The left wing of a mapping drone is made of two formed skins that end square, 1,040 mm from the aircraft's middle. The tip closes the wing and gives access to the aileron's hinge.

Lengths are aft of the spar, heights from the chord plane.
- Wing's end: from -32 to 138, 12.5% thick with 3% camber; skins 1.0 and 1.1 mm thick. A rear spar at 86 stops 12 mm short of the end.
- Half span: 1,200 nominal.
- Aileron: behind 94, ending at 1,038; it may grow 2 mm outward.
- Hinge wire: 2 mm, at 95 and height 6. It ends at 1,138 with a leg bent 10 mm aft. The leg must be held in flight; when freed it swings down, and the wire is drawn outward.
- Screw beside the leg: pan-head tapping screw 2.9 x 6.5, head 5.5 mm across and 2.4 high.
- Lift: about 16 N at 30 m/s.
- 200 a year.

Two jobs meet here: a smooth raked end, and a way out for the hinge wire. Sintering PA12 makes both in one hollow piece, which a formed skin couldn't.

The outer form carries on the wing's section, sweeps its leading edge back and rises 27 mm to end at 1,200. Walls of 1 to 2.4 mm carry 16 N easily and keep the tip light as far as 1,160. The 40 mm beyond are solid, though: 28 cm³, or about 27 g, right at the end of the wing. Carrying the hollow on to 1,180 would save about half of that. A tongue enters the skins by 12 mm and is bonded to both. It stops at 70% of the chord, ahead of the hinge.

The wire runs in a 2.8 mm bore. From 1,133.5 outward the bore becomes a 3 mm slot, open below, so the leg can swing down and serve as a handle. In flight the leg lies in a cross slot 2.3 wide, and the head of one screw beside it overlaps the leg and shuts it in.

CAD program (CadQuery, mm):

```python
"""Left tip."""

import math
import cadquery as cq

BOND = 0.08  # half of the glue line between two skins
SPAN = 2400
RIB_DEPTH = 1.265
CAMBER, EDGE = 0.03, 1.8  # camber / chord, and the thickness of the trailing edge
ROOT_Y, PANEL_Y = 106, 1040  # the tip beyond PANEL_Y is a bonded piece
PANEL = [(ROOT_Y, -98, 146, 0.14), (PANEL_Y, -32, 138, 0.125)]  # y, leading edge, trailing edge, thickness / chord
TIP = [  # y, leading edge, trailing edge, thickness / chord, rise
    (*PANEL[1], 0), (1080, -29, 140, 0.12, 0.5), (1115, -22, 145, 0.11, 2), (1145, -7, 152, 0.1, 5),
    (1170, 26, 158, 0.09, 11), (1188, 84, 162, 0.08, 19), (SPAN / 2, 156, 164, 0.2, 27)]
TIP_TONGUE = 12
HINGE = (95, 6)
PIN_D, PIN_Y, PIN_LEG, PIN_BEND, PIN_WAY = 2, (661, 1138), 10, 4, 3  # one wire, with a bent end that lies in a slot under the tip
LEAD_IN = 0.3


def between(rows, x):
    """The row at x, on curves that pass through the given rows and never overshoot them."""
    us = [r[0] for r in rows]
    k = min(max(sum(u <= x for u in us) - 1, 0), len(rows) - 2)
    h = us[k + 1] - us[k]
    t, row = (x - us[k]) / h, [x]
    for i in range(1, len(rows[0])):
        before, here, after = ((rows[j + 1][i] - rows[j][i]) / (us[j + 1] - us[j]) for j in (max(k - 1, 0), k, min(k + 1, len(rows) - 2)))
        p, q = (2 * a * here / (a + here) if a * here > 0 else 0 for a in (before, after))
        row.append((1 + 2 * t) * (1 - t) ** 2 * rows[k][i] + t * t * (3 - 2 * t) * rows[k + 1][i] + h * t * (1 - t) * ((1 - t) * p - t * q))
    return row


def steps(a, b, count):
    return [a + (b - a) * (k / (count - 1)) for k in range(count)]


def stations(rows, first, last, count):
    """Places for a loft's sections, at even steps along its outline."""
    fine = [between(rows, x) for x in steps(first, last, 400)]
    run = [0]
    for a, b in zip(fine, fine[1:]):
        run.append(run[-1] + math.dist(a[:3], b[:3]))
    along = list(zip(run, (r[0] for r in fine)))
    return [first, *(between(along, s)[1] for s in steps(0, run[-1], count)[1:-1]), last]


def arch(points):
    """A spline through the points, closed by a straight line."""
    points = [cq.Vector(*p) for p in points]
    spline = cq.Edge.makeSpline(points, parameters=list(range(len(points))))
    return cq.Wire.assembleEdges([spline, cq.Edge.makeLine(points[-1], points[0])])


def brick(x, y, z):
    """The block between two values on each axis."""
    size = [max(v) - min(v) for v in (x, y, z)]
    return cq.Workplane("XY", origin=(min(x), min(y), min(z))).box(*size, centered=False)


def foil(s, chord, thick, camber, edge):
    """Upper and lower height of a four-digit aerofoil at the fraction s of its chord."""
    half = 5 * (thick - 0.3 * edge) * (0.2969 * math.sqrt(s) - 0.126 * s - 0.3516 * s ** 2 + 0.2843 * s ** 3 - 0.1036 * s ** 4) + edge * s / 2
    line = camber * chord * ((0.8 * s - s * s) / 0.16 if s < 0.4 else (0.2 + 0.8 * s - s * s) / 0.36)
    return line + half, line - half


def foil_points(front, rear, thick, camber=0, edge=EDGE, depth=0, end=1):
    """(x, height) from the trailing edge over the nose and back, depth under the skin, up to the fraction end of the chord."""
    def skin(u):
        s = end * (0.6 * (1 - math.cos(u * math.pi / 2)) + 0.4 * u * u)
        return cq.Vector(front + s * (rear - front), foil(s, rear - front, thick, camber, edge)[u < 0])

    points = []
    for u in steps(1, -1, 25):
        along = (skin(u - 0.002) - skin(u + 0.002)).normalized()
        point = skin(u) + cq.Vector(-along.y, along.x) * depth
        points.append((point.x, point.y))
    return points


def wing_row(y):
    """Leading edge, trailing edge and thickness of the panel at y; it is ruled between its ends."""
    root, tip = ((r[1], r[2], (r[2] - r[1]) * r[3]) for r in PANEL)
    return [a + (b - a) * (y - ROOT_Y) / (PANEL_Y - ROOT_Y) for a, b in zip(root, tip)]


def panel(y0, y1, depth=0, end=1):
    sections = [arch([(x, y, h) for x, h in foil_points(*wing_row(y), CAMBER, EDGE, depth, end)]) for y in (y0, y1)]
    return cq.Workplane(obj=cq.Solid.makeLoft(sections, True))


def tip_body(depth=0):
    sections = []
    for y in stations(TIP, PANEL_Y + 2 * BOND + 2 * depth, SPAN / 2 - 38 * depth, 18):
        _, front, rear, ratio, rise = between(TIP, y)
        edge = 0.4 if depth else between([(PANEL_Y, EDGE), (SPAN / 2, 1)], y)[1]
        points = foil_points(front + 4 * depth, rear - 9 * depth, ratio * (rear - front) - 2.2 * depth, CAMBER, edge)
        sections.append(arch([(x, y, h + rise + 0.2 * depth) for x, h in points]))
    return cq.Workplane(obj=cq.Solid.makeLoft(sections))


def pin_bore(y0, y1, d):
    """A bore on the hinge line, with a lead-in at its outer end."""
    r = d / 2
    return (
        cq.Workplane("XY", origin=(HINGE[0], 0, HINGE[1]))
        .polyline([(0, y0), (r, y0), (r, y1 - LEAD_IN), (r + LEAD_IN, y1), (0, y1)])
        .close()
        .revolve(360, (0, 0, 0), (0, 1, 0))
    )


PIN_SCREW = (HINGE[0] + PIN_LEG - 3, PIN_Y[1] + 3.1, HINGE[1] - PIN_D / 2 - 0.05)  # its head closes the leg's slot


def make_right_tip():
    (x, z), hook, tongue_y, half = HINGE, PIN_Y[1], PANEL_Y - TIP_TONGUE, PIN_WAY / 2
    start, slot, open_below = hook - PIN_BEND - 0.5, PIN_D / 2 + 0.15, (-10, z + half)
    room = (
        tip_body(1.05)
        .cut(brick((x - half - 1, x + half + 1), (PANEL_Y, start), (z - half - 1, 40)))  # round the pin's way
        .cut(brick((x - half - 1.2, x + PIN_LEG + 2.5), (start - 2, hook + 24), (-10, 40)))  # round its slots
    )
    rib = arch([(u, tongue_y, h) for u, h in foil_points(*wing_row(PANEL_Y), CAMBER, EDGE, RIB_DEPTH, 0.7)])
    tongue = cq.Solid.extrudeLinear(rib, [], cq.Vector(0, TIP_TONGUE + 1, 0))
    opening = panel(tongue_y - 1, PANEL_Y + 5, RIB_DEPTH + 1.6, 0.66).intersect(
        brick((-18, 200), (tongue_y - 10, PANEL_Y + 10), (-50, 50))
    )
    return (
        tip_body()
        .union(cq.Workplane(obj=tongue))
        .cut(room)
        .cut(opening)
        .cut(pin_bore(PANEL_Y, start + 1, PIN_WAY - 0.2))
        .cut(brick((x - half, x + half), (start, SPAN / 2), open_below))  # the pin's way out
        .cut(brick((x, x + PIN_BEND + 0.5), (start, hook), open_below))  # room for its bend
        .cut(brick((x, x + PIN_LEG + 1), (hook - slot, hook + slot), (-10, z + slot)))  # slot for its leg
        .cut(cq.Workplane("XY", origin=PIN_SCREW).circle(3).extrude(-10))
        .cut(cq.Workplane("XY", origin=PIN_SCREW).circle(1.15).extrude(7))
    )


result = make_right_tip().mirror("XZ")
```
